Two uprights at the back of a small wheelchair's welded steel base carry the lowered seat and a removable rear cover; two are needed a year. Measured up from its foot, which stands on a 20 mm square cross tube, each upright meets a 20 × 20 mm cap plate at 233 mm, a second 20 mm square tube that butts on its inner side from 213 to 233 mm, and a 1.5 mm side wall along its outer side, while two 4.2 mm tapping screws at 30 and 190 mm hold the cover flat on its rear side. The seat presses down with up to 200 N, indoors.

Five neighbours want flat faces at right angles, so I take 20 × 20 mm square tube in S235. It matches the cross tubes and the cap, and it welds to them directly. Sawn to 233 mm, it needs only drilling.

Strength does not decide the wall. With 1.2 mm the section is about 87 mm², and 200 N gives 2.3 MPa. The wall only has to weld without burning through and hold a thread-forming screw.

Two 3.3 mm holes, 30 and 190 mm above the foot, go through the rear wall only and suit the 4.2 mm tapping screws. A 3 mm vent sits at mid-height in a neighbouring face. On one of the two uprights that face lies against the side wall, which shuts the vent; there the screw holes, left open until the cover goes on, vent the tube during welding. The post is painted with the base after welding.

The part in CadQuery (millimetres):

```python
"""Post. The origin is at mid-height, 116.5 mm above the foot; x points to the rear and z up.
BASE_LOW, BASE_TOP and COVER_SCREWS are heights above the ground; the foot is at BASE_LOW."""

import cadquery as cq

TUBE = 20
TUBE_CORNER = 2
TUBE_WALL = 1.2
BASE_LOW = 70
BASE_TOP = 303
COVER_SCREWS = (100, 260)


def square_tube(length, wall=TUBE_WALL):
    bore = TUBE - 2 * wall
    inside = cq.Workplane("XY").box(bore, bore, length).edges("|Z").fillet(TUBE_CORNER - wall)
    vent = cq.Workplane("XZ").circle(3 / 2).extrude(TUBE)  # vent for welding
    return (
        cq.Workplane("XY")
        .box(TUBE, TUBE, length)
        .edges("|Z")
        .fillet(TUBE_CORNER)
        .cut(inside)
        .cut(vent)
    )


screw_holes = (
    cq.Workplane("YZ")
    .pushPoints([(0, z - (BASE_TOP + BASE_LOW) / 2) for z in COVER_SCREWS])
    .circle(3.3 / 2)
    .extrude(TUBE)
)
post = square_tube(BASE_TOP - BASE_LOW).cut(screw_holes)

result = post
```
